This shaft carries everything that turns in a servo motor. Stations run rearward from the mounting face. In front, customers clamp a hub on 19 k6 × 40 with an M6 centre thread. Behind come a lip seal for 20 h11 (1.5 to 6.5), a 20 × 14 bearing from 8.5, held both ways, and the rotor core, 24 mm bore, 36 to 104, with end plates whose 24 mm bores start at 33 and end at 107. A 15 × 11 bearing starts at 110. The resolver, 12 mm bore, runs from 126 to 152, keyed and clamped by an M12 × 1 nut 6 high. The brake hub, 10 mm bore, runs from 158 to 178, keyed for 6.5 Nm and held by a circlip. The cover's inside is at 189. Loads are 16 Nm, 600 N sideways at −20 and 200 N rearward; bearing centres are at 15.5 and 115.5. 3,000 a year.

Everything steps down towards the rear from one 27 mm collar, so core, plates, rear bearing, resolver and hub all go on from that end. C45 bar is turned, induction-hardened on the seal track, then ground on the track and the seats between centres.

Bending is greatest at the front bearing: 600 × 35.5 / 785 = 27 MPa, low for this steel.

The seal track is 19.9 mm. That is within 20 h11, yet the front bearing slides over it to its own 20 mm seat. C45 bar has only about 200 HB, under 20 HRC, and the lip needs at least 45 HRC, or it wears a groove and leaks. So the track is induction-hardened from 1 to 6.5, to 50–55 HRC, ahead of the grinding. The lip rides at about 4.3, so the hardness may fade at the band's ends, towards the grooves at 0 and 7.2. A circlip groove in front of the bearing and the collar behind it hold it both ways. The core seat is 24.02 mm and knurled, to carry 16 Nm.

The brake keyway is 3 wide, 1.8 deep and 18 long: 1,300 N / (1.2 × 15) = 72 MPa on the key. The resolver's keyway lies in the same line, so both are milled in one clamping. The tail ends at 181, 8 mm short of the cover.

The part in build123d (millimetres):

```python
"""Shaft."""

import math
from build123d import *

PITCH = {2.5: 0.45, 3: 0.5, 4: 0.7, 5: 0.8, 6: 1}
SHAFT_D, SHAFT_L = 19, 40  # DIN 748, k6
CENTRE_THREAD, CENTRE_THREAD_L, CENTRE_DRILL_L, CENTRE_SINK_D, CENTRE_GUARD_D = 6, 16, 21, 10.5, 12.5  # DIN 332-D M6, with a guard cone
TRACK_D = 19.9  # the seal's track, within the 20 h11 of DIN 3760; the bearing passes over it without touching; induction-hardened from 1 to 6.5, to 50-55 HRC, then ground
FRONT_BEARING, FRONT_BEARING_AT = (20, 47, 14, 28.6, 8), 8.5  # 6204: bore, outside, width, inner ring, ball
REAR_BEARING, REAR_BEARING_AT = (15, 35, 11, 21.4, 6), 110  # 6202
COLLAR_D, CORE_SEAT_D, REAR_COLLAR_D, TAIL_D, TAIL_END = 27, 24, 19.5, 10, 181
SHAFT_CLIP = (19, 1.3, 1.2, 2.6)  # DIN 471 20 x 1.2: groove diameter and width, thickness, rim
TAIL_CLIP = (9.6, 1.1, 1, 1.8)  # DIN 471 10 x 1
KEY_W, KEY_DEPTH, KEY_L, KEY_AT = 3, 1.8, 18, 168  # DIN 6885 A; 72 MPa at the brake's 6.5 Nm
RESOLVER_KEY_L, RESOLVER_KEY_AT = 8, 135  # in line with the brake's key and with a north pole
STACK_AT = 36
STACK_L = 68
PRESS_FIT = 0.02
JOURNAL_FIT = 0.01
SLIDE_FIT = 0.02
END_PLATE_T = 4
TRIM_DEPTH = 1
STACK_END = STACK_AT + STACK_L
RESOLVER_L = 26
RESOLVER_BORE = 12
RESOLVER_AT = 126
NUT_H = 6
BRAKE_HUB_L = 20
RESOLVER_END = RESOLVER_AT + RESOLVER_L
BRAKE_HUB_AT = RESOLVER_END + NUT_H


def slope(degrees):
    return math.tan(math.radians(degrees))


def bend(before, corner, after, radius):
    """Start, middle and end of the arc that rounds a corner."""
    u, v = (before - corner).normalized(), (after - corner).normalized()
    half = math.radians(u.get_angle(v)) / 2
    run = radius / math.tan(half)
    return corner + u * run, corner + (u + v).normalized() * (radius / math.sin(half) - radius), corner + v * run


def outline(corners, plane=Plane.XY):
    """A closed sketch through corners (x, y), or (x, y, r) where they are rounded."""
    spots = [Vector(c[0], c[1]) for c in corners]
    turns = [bend(spots[k - 1], spots[k], spots[(k + 1) % len(spots)], c[2]) if c[2:] else (spots[k],) for k, c in enumerate(corners)]
    with BuildSketch(plane) as sketch:
        with BuildLine():
            for last, turn in zip(turns[-1:] + turns, turns):
                if (turn[0] - last[-1]).length > 1e-6:
                    Line(last[-1], turn[0])
                if len(turn) == 3:
                    ThreePointArc(*turn)
        make_face()
    return sketch.sketch


def section(*corners):
    """Half section (r, z) of a round feature."""
    return outline(corners, Plane.XZ)


def ring(inner_d, outer_d, z0, z1, edge=0):
    """Half section of a ring; edge chamfers its outside."""
    ri, ro = inner_d / 2, outer_d / 2
    rim = [(ro - edge, z0), (ro, z0 + edge), (ro, z1 - edge), (ro - edge, z1)] if edge else [(ro, z0), (ro, z1)]
    return section((ri, z0), *rim, (ri, z1))


def tapped(d, thread_l, drill_l, point=140):
    """A blind tapped hole from z = 0 down."""
    core = (d - PITCH[d]) / 2
    with BuildPart() as hole:
        revolve(section((0, 0), (d / 2, 0), (d / 2, -thread_l), (core, -thread_l), (core, -drill_l), (0, -drill_l - core * slope(90 - point / 2))), Axis.Z)
    return hole.part


BORE_CLIP_AT = FRONT_BEARING_AT + FRONT_BEARING[2]
PLATE_AT, PLATE_END = STACK_AT - END_PLATE_T, STACK_END + END_PLATE_T
COLLAR_END_AT = PLATE_AT + TRIM_DEPTH
TAIL_CLIP_AT = BRAKE_HUB_AT + BRAKE_HUB_L
THREAD_RELIEF = (10.5, RESOLVER_END - 3, 2.65)  # diameter, station, width
TAIL_CENTRE_D = 3.5
DRIVE_SEATS = [(SHAFT_D + JOURNAL_FIT, -SHAFT_L, 0, 1), (TRACK_D, 0, FRONT_BEARING_AT, 0.2), (FRONT_BEARING[0] + JOURNAL_FIT, FRONT_BEARING_AT, BORE_CLIP_AT, 0.1), (COLLAR_D, BORE_CLIP_AT, COLLAR_END_AT, 0.3)]
TAIL_SEATS = [(TAIL_D + JOURNAL_FIT, TAIL_END, BRAKE_HUB_AT, 0.5), (RESOLVER_BORE - SLIDE_FIT, BRAKE_HUB_AT, RESOLVER_AT, 0.6), (REAR_BEARING[0] + JOURNAL_FIT, RESOLVER_AT, REAR_BEARING_AT, 0.4),
              (REAR_COLLAR_D, REAR_BEARING_AT, PLATE_END + 0.5, 0.3), (CORE_SEAT_D + PRESS_FIT, PLATE_END + 0.5, COLLAR_END_AT, 0.5)]  # the core seat's straight knurl is drawn plain
DRIVE_GROOVES = [(SHAFT_CLIP[0], FRONT_BEARING_AT - SHAFT_CLIP[1], SHAFT_CLIP[1]), *[(round(d) - 0.4, z - SHAFT_CLIP[1], SHAFT_CLIP[1]) for d, _, z, _ in DRIVE_SEATS[::2]]]
TAIL_GROOVES = [(TAIL_CLIP[0], TAIL_CLIP_AT, TAIL_CLIP[1]), *[(round(d) - 0.4, z, TAIL_CLIP[1]) for d, _, z, _ in TAIL_SEATS if d != REAR_COLLAR_D]]
KEYWAYS = [(TAIL_D, KEY_AT, KEY_L), (RESOLVER_BORE, RESOLVER_KEY_AT, RESOLVER_KEY_L)]  # seat, middle, length
GUARD_DEPTH = CENTRE_GUARD_D / 2 * slope(30)


def steps(seats):
    """Path (r, z) over a row of seats, from the shaft's end inward."""
    return [p for d, z0, z1, c in seats for p in ((d / 2 - c, z0), (d / 2, z0 + math.copysign(c, z1 - z0)), (d / 2, z1))]


with BuildPart() as shaft:
    revolve(section((0, CENTRE_SINK_D / 2 / slope(30) - SHAFT_L), (CENTRE_SINK_D / 2, -SHAFT_L), *steps(DRIVE_SEATS), *reversed(steps(TAIL_SEATS)),
                    (TAIL_CENTRE_D / 2, TAIL_END), (0, TAIL_END - TAIL_CENTRE_D / 2 / slope(30))), Axis.Z)
    with Locations(Pos(Z=-SHAFT_L) * Rot(X=180)):
        add(tapped(CENTRE_THREAD, CENTRE_THREAD_L, CENTRE_DRILL_L), mode=Mode.SUBTRACT)
    revolve(section((0, GUARD_DEPTH - SHAFT_L), (CENTRE_GUARD_D / 2, -SHAFT_L), (0, -SHAFT_L)), Axis.Z, mode=Mode.SUBTRACT)
    for d, z, w in [*DRIVE_GROOVES, THREAD_RELIEF, *TAIL_GROOVES]:
        revolve(ring(d, COLLAR_D, z, z + w), Axis.Z, mode=Mode.SUBTRACT)
    for d, z, length in KEYWAYS:
        with BuildSketch(Plane((0, d / 2 - KEY_DEPTH, z), x_dir=(0, 0, 1), z_dir=(0, 1, 0))):
            SlotOverall(length, KEY_W)
        extrude(amount=KEY_W, mode=Mode.SUBTRACT)

result = shaft.part
```
